A carriage runs under the ceiling of an X-ray room at 180 mm/s, with hoist, drives and electronics hanging below its deck. It needs a white cover, 60 a year. Datum: deck underside, column axis; y negative is forward.
- Contents reach x ±236, y -690 to 170, and 253 mm down.
- Bridge covers pass 12 mm above the datum.
- Four posts with M5 threads end 278 mm down, at x ±200, y -670 and 60.
- An eight-sided column, 228 mm over its corners, passes down the middle; a 280 mm trim ring hides the edge.
- A hose gland M63 sits at x 192, y 147; the hose hangs on it with about 50 N.
- On the left, a 40 mm wide arm enters at y -120 just under the deck, and leads up to 14 mm thick at y -50 to 14, 90 mm down.
- Service must get at the contents without unplugging leads.

At 1,040 x 580 x 286 mm and 60 a year, an injection mould makes no sense. The hood is vacuum-formed in ABS over a single tool, with a 3 mm wall, then trimmed and drilled.

Forming asks for 2° of draft and generous corners, so every edge is rounded to 10 mm outside. The front corners are cut by 65 mm and the lower edges at front and sides bevelled, which also spares the sheet from stretching into deep corners.

The rim ends 5 mm above the deck's underside, hiding the gap yet passing 7 mm below the bridge covers. The floor rests under the four posts and takes M5 screws from below. It has a 250 mm hole for the column and a 64 mm hole for the gland. That hole lies 87 mm from the nearest post, so the hose's pull has a short way to a firm support.

The left wall has a notch, open at the top, from y -150 to 35, and reaches 110 mm below the datum. Arm and leads lie in it, and the hood drops straight down off them.

CAD program (CadQuery, mm):

```python
"""Hood."""

import math
import cadquery as cq

PLATE = 6
HOOD_W, HOOD_FRONT, HOOD_REAR, HOOD_BOTTOM, HOOD_CORNER, HOOD_BEVEL, HOOD_NOSE = 580, -835, 205, -281, 65, 40, 60
HOOD_POSTS = [(x, y) for x in (-200, 200) for y in (-670, 60)]
HOSE_AT = (192, 147)
HOOD_NOTCH = (-150, 35, -110)
SHELL, DRAFT = 3, 2  # wall and draft of the formed covers
BOTH = (-1, 1)
CLEAR = {3: 3.4, 4: 4.5, 5: 5.5, 6: 6.6, 8: 9, 10: 11, 12: 12.5}


def rounded(core, radius):
    """A convex core grown by radius all round: the outside, or the inside, of a formed cover."""
    grown = core.solids().val().shell([], radius, kind="arc")
    skin = max(grown.Shells(), key=lambda s: s.Area())
    return cq.Workplane(obj=cq.Solid.makeSolid(skin))


HOOD_R = 10


def hood_core():
    half, front, rear, low, top = HOOD_W / 2 - HOOD_R, HOOD_FRONT + HOOD_R, HOOD_REAR - HOOD_R, HOOD_BOTTOM + HOOD_R, PLATE
    lean = (top - low) * math.tan(math.radians(DRAFT))
    plan = [(-half, rear), (-half, front + HOOD_CORNER), (HOOD_CORNER - half, front), (half - HOOD_CORNER, front), (half, front + HOOD_CORNER), (half, rear)]
    core = cq.Workplane("XY", origin=(0, 0, top)).polyline(plan).close().extrude(low - top, taper=DRAFT)
    for s in BOTH:
        bevel = (
            cq.Workplane("XZ", origin=(0, rear + 10, 0))
            .polyline([(s * (half - lean - HOOD_BEVEL - 10), low - 10), (s * (half + 10), low - 10), (s * (half + 10), low + lean + HOOD_BEVEL + 10)])
            .close()
            .extrude(rear - front + 20)
        )
        core = core.cut(bevel)
    nose = (
        cq.Workplane("YZ", origin=(-half, 0, 0))
        .polyline([(front + lean + HOOD_NOSE + 10, low - 10), (front - 10, low - 10), (front - 10, low + lean + HOOD_NOSE + 10)])
        .close()
        .extrude(2 * half)
    )
    return core.cut(nose)


def make_hood():
    core = hood_core()
    hood = rounded(core, HOOD_R).cut(rounded(core, HOOD_R - SHELL))

    # open top
    hood = hood.cut(cq.Workplane("XY", origin=(0, 0, PLATE - 1)).rect(4 * HOOD_W, 4 * HOOD_W).extrude(50))

    # notch in the side wall
    y0, y1, z0 = HOOD_NOTCH
    notch = (
        cq.Workplane("YZ", origin=(-HOOD_W / 2 - 1, 0, 0))
        .polyline([(y0, z0), (y1, z0), (y1, 30), (y0, 30)])
        .close()
        .extrude(13)
    )
    hood = hood.cut(notch)

    # holes in the bottom
    holes = (
        cq.Workplane("XY", origin=(0, 0, HOOD_BOTTOM))
        .circle(250 / 2)
        .moveTo(*HOSE_AT)
        .circle(64 / 2)
        .pushPoints(HOOD_POSTS)
        .circle(CLEAR[5] / 2)
        .extrude(SHELL)
    )
    return hood.cut(holes)


result = make_hood()
```
